A welding positioner stands on three floor beams, and this is one of them: it lies across the machine and carries a column at its middle. Its top must be 200 mm above the floor, and it rests on two 20 mm thick, 200 mm square pads centred 480 mm either side of its middle, whose M20 floor anchors stand 555 mm from the middle and must stay free for a spanner; a 6 mm plate will close each end. The worst beam takes about 9 kN down at mid-length and 3.1 kN m of rocking from the drive's peak torque, indoors, and 60 are needed a year.

The height is settled by the neighbours: 200 less the 20 mm pad leaves 180 mm. A hollow section of 180 × 180 × 8 mm in S235 fits that, is a standard size and gives a flat seat for a column. One of 200 × 180 × 8 mm would give a wider seat, but it is not a standard size, and 60 short beams a year are too few to have it rolled. I have asked the designer of the end plates to make them 172 mm square, and the designers of whatever is welded to the beam's sides to let it reach 10 mm further than it would to a 200 mm wide beam.

Between the pads the weight gives 9,000 × 960 / 4 = 2.2 kN m, and the rocking adds half of 3.1 kN m. On a section modulus of about 283,000 mm³ that is 13 MPa. The weight bends the beam by only about 0.03 mm, and the rocking tilts the column by less than 0.05 mm per metre of its height, so the column stays upright.

I saw it square at 1,048 mm. With both end plates it measures 1,060 mm and stops 25 mm short of the anchors' centres, which leaves room for washer and spanner. It has no holes, because everything is welded to it.

The model, in build123d:

```python
"""Sill. It lies along z, from one end at z = 0; y is its height, and the origin is in the middle of the section."""

from build123d import *

BED_WIDE = 1060
SILL = (180, 180)
SILL_WALL = 8
SILL_CAP = 6


def box_tube(w, h, wall, z0, z1):
    """Hollow section along z, with the mill's corner radius of two walls."""
    with BuildSketch(Plane.XY.offset(z0)) as outline:
        RectangleRounded(w, h, 2 * wall)
        RectangleRounded(w - 2 * wall, h - 2 * wall, wall, mode=Mode.SUBTRACT)
    extrude(outline.sketch, z1 - z0)


def plain_tube(w, h, wall, length):
    with BuildPart() as tube:
        box_tube(w, h, wall, 0, length)
    return tube.part


result = plain_tube(*SILL, SILL_WALL, BED_WIDE - 2 * SILL_CAP)
```
